- What it does: the fixed friction face of a small holding brake. A disc is squeezed between this plate and a sprung armature.
- Datum: shaft axis; friction face at z = 0.
- Friction ring: 35 to 41.4 mm in diameter, pressed on with 146 N, 0.98 N m.
- The disc's boss, 28 mm across, turns in the middle and reaches z 2.3.
- Held at three points on a 46 mm circle, at 30, 150 and 270 degrees: M2.5 screws with 4.7 mm heads clamp it on sleeves 4 mm across.
- It must stay flat to well within the brake's 0.2 mm air gap.
- Two 0.9 mm leads pass at 210 degrees, near radius 23.
- The housing's bore is about 52 mm. Connectors begin at z 3.
- 20,000 a year.

Stiffness and a flat face are what count. I use DC01, blanked, ground on both faces and blackened, 2.3 mm thick so that it ends level with the boss.

Between two screws the plate spans 40 mm and carries a third of the load, 49 N, on a ring 10.5 mm wide. As a straight beam it bends 0.004 mm if the screws hold its ends and 0.02 if they don't. Both are small beside 0.2 mm.

The bore is 29.5 mm, which clears the turning boss by 0.75 mm and leaves the whole friction ring backed. The outside is 50.6 mm. The 2.7 mm screw holes leave only 0.95 mm to the rim, too little to punch without bulging it, so they are drilled. One notch, 4 mm wide, passes the leads.

The model, in build123d:

```python
"""Brake plate."""

import math
from build123d import *

BRAKE_CIRCLE = 46
POST_ANGLES = (30, 150, 270)
LEAD_ANGLE, LEAD_NOTCH_W = 210, 4
PLATE_T = 2.3
PLATE_D = 50.6
PLATE_BORE = 29.5
SPACER_D = 4
SPACER_BORE = 2.7
SPACER_PLAY = 0.2
BOTTOM = (Align.CENTER, Align.CENTER, Align.MIN)
CUT = Mode.SUBTRACT


def polar(r, degrees):
    return r * math.cos(math.radians(degrees)), r * math.sin(math.radians(degrees))


def rim_notches(circle, angles, width):
    """Round-ended notches from a circle out through the rim, in the current sketch."""
    for angle in angles:
        with Locations(polar(circle / 2 + 5, angle)):
            SlotCenterToCenter(10, width, rotation=angle, mode=CUT)


def plate_outline(bore, notches=()):
    with BuildSketch() as sketch:
        Circle(PLATE_D / 2)
        rim_notches(BRAKE_CIRCLE + 1, [LEAD_ANGLE], LEAD_NOTCH_W)
        rim_notches(BRAKE_CIRCLE, notches, SPACER_D + SPACER_PLAY)
        Circle(bore / 2, mode=CUT)
    return sketch.sketch


with BuildPart() as part:
    extrude(plate_outline(PLATE_BORE), PLATE_T)
    with Locations(*[polar(BRAKE_CIRCLE / 2, a) for a in POST_ANGLES]):
        Cylinder(SPACER_BORE / 2, PLATE_T, align=BOTTOM, mode=CUT)

result = part.part
```
